A robot vacuum's brush chamber floats up and down, while the dust bin behind it stands still. This part carries the dusty air across.

Datum: the bin's front face, at the middle of its 40 x 14 mm inlet. Forward of it, a fixed wall runs from 1 to 3.4 mm, with a notch 46.2 mm wide at mid-height, open from 10.5 mm below the middle to a cover 10 mm above it. The chamber's face, with an equal 40 x 14 mm opening, is 16.3 mm from the bin.

The chamber's end rises 7 mm and sinks 1.3 mm. At the top it also moves about 1.5 mm away. Resistance must stay below 1 N/mm, or the brush won't rest on the floor. The bin slides in from above past this part, daily. Suction reaches 15 kPa if the brush mouth is blocked. 300,000 a year, with grit and damp dust.

The joint must shear 7 mm within a 16.3 mm gap and seal against a bin that comes and goes. EPDM stays soft in damp dust. It is pressed round a core, and the folds are stripped off it.

Three folds, 3 mm deep, fill the free length from 3.6 to 14.8 mm. Their slanting walls are about 0.8 mm thick. I expect just under 0.9 N/mm in shear, to be tested.

The collar at the bin is twice as thick, 1.6 mm, because it has to keep its shape. It is 46.8 mm wide, so the notch squeezes it by about 0.3 mm a side, and the cover presses it by 0.4 mm. The collar is also glued into the notch, or the chamber, moving 1.5 mm away at the top, would pull the lip off the bin. Its lip stands 0.4 mm into the bin's place. Glued, the collar can't slide back, so the bin squeezes the 1.4 mm of lip that stands free of the wall. Squeezed by the full 0.4 mm, or 29%, its 206 mm² of rubber at about 1.7 MPa would push with some 100 N, too much for a bin that slides past daily. The foam seal behind the bin lets it give way and so eases this. How hard the bin goes in is to be tested; if too hard, the lip must be thinner.

The far end thickens to 2.4 mm for bonding to the chamber. Inside, the passage is nowhere narrower than the 40 x 14 mm openings, so it doesn't choke the air. Whether the long flat sides hold at 15 kPa is to be tested.

The model, in build123d:

```python
"""Bellows, drawn where it sits in the robot: the brief's datum is at (0, 8, 50), +y is forward and +z is up."""

from functools import cache
from build123d import *

THROAT = (-20, 20, 43, 57)
THROAT_Y = 24
BIN_WELL = (-47.5, 47.5, -58, 9)
BIN = (-46.2, 46.2, -55.8, 8)
FRONT = Plane((0, 0, 0), x_dir=(-1, 0, 0), z_dir=(0, 1, 0))


def poly(points, r=0):
    face = Face(Wire.make_polygon([(x, y, 0) for x, y in points]))
    face = face if face.normal_at().Z > 0 else Face(Wire.make_polygon([(x, y, 0) for x, y in reversed(points)]))
    return face.fillet_2d(r, face.vertices()) if r else face


def rect(x0, x1, y0, y1, r=0, grow=0):
    (x0, x1), (y0, y1) = sorted((x0, x1)), sorted((y0, y1))
    return poly([(x0 - grow, y0 - grow), (x1 + grow, y0 - grow), (x1 + grow, y1 + grow), (x0 - grow, y1 + grow)], r)


BELLOWS_FOLDS, BELLOWS_Y, BELLOWS_LIP = 3, (BIN_WELL[3] + 2.6, THROAT_Y - 1.2), BIN[3] - 0.4


def bellows_tube(inside):
    """A collar whose lip presses on the bin, folds 3 deep with walls of 0.8 in 40 Shore A, and a flange on the throat."""
    (y0, y1), steps = BELLOWS_Y, 2 * BELLOWS_FOLDS
    folds = [(y0 + (y1 - y0) * k / steps, 3.4 + 3 * (k % 2) - 1.6 * inside) for k in range(steps + 1)]
    stations = [(BELLOWS_LIP, 3.4 - 1.6 * inside), *folds, (THROAT_Y + 0.3, 3.4 - 2.4 * inside)]
    return Solid.make_loft([(FRONT.offset(y).location * rect(*THROAT, 1 + grow, grow)).outer_wire() for y, grow in stations], ruled=True)


@cache
def make_bellows():
    with BuildPart() as bellows:
        add(bellows_tube(0))
        add(bellows_tube(1), mode=Mode.SUBTRACT)
    return bellows.part


result = make_bellows()
```
